The welded base of a motion platform has three heavy corner pads. This member ties two of them together along one side of the base.

- The pads' flat flanks face each other at 30° to the member's axis, closing toward the inside of the base. On the axis they are 719 mm apart.
- Each flank offers 50 mm of length for the joint.
- A 5 mm deck plate is welded on top, 25 mm above the pads' underside. Nothing may hang below that underside.
- Load: the platform's legs push the pads apart with up to 5.1 kN along the member.
- Indoor use, painted after welding.
- 180 a year.

The job is a tie of fixed length and height, welded at both ends and along its top. Square tube suits it: flat faces for the deck and the pads, and nothing to machine. I take 25 × 25 × 2 mm in S235, which fills the height and welds readily.

Its section is about 181 mm², so 5.1 kN gives 28 MPa. If the load reverses, 5.1 kN is still far below both the yield load of 42 kN and the Euler load of about 64 kN over 719 mm.

Both ends are sawn at 30° to the axis, to lie flat on the flanks. A 25 mm tube cut at that angle is 25 / sin 30° = 50 mm long at its face, which just uses the flank. A wider tube would overhang. The outer side comes out at 762 mm and the inner at 676 mm.

The model, in build123d:

```python
"""Side rail."""

import math
from build123d import *

BASE_REACH, BASE_NOSE = 536, 116  # centre to short side, length of short side
RAIL, RAIL_WALL, RAIL_R = 25, 2, 2
PAD_W = 170
PAD_CORNER = (PAD_W - BASE_NOSE) / 2 * math.tan(math.radians(60))  # where the pad leaves the long side
RAIL_L = 2 * ((BASE_REACH - PAD_CORNER - RAIL) * math.cos(math.radians(30)) - PAD_W / 4)  # on its axis


def tube_section():
    with BuildSketch(Plane.YZ) as section:
        RectangleRounded(RAIL, RAIL, RAIL_R)
        Rectangle(RAIL - 2 * RAIL_WALL, RAIL - 2 * RAIL_WALL, mode=Mode.SUBTRACT)
    return section.sketch


with BuildPart() as rail:
    extrude(tube_section(), amount=RAIL_L / 2 + RAIL, both=True)
    for end in (1, -1):
        split(bisect_by=Plane((end * RAIL_L / 2, 0, 0), z_dir=(end * math.cos(math.radians(60)), -math.sin(math.radians(60)), 0)), keep=Keep.BOTTOM)

result = rail.part
```
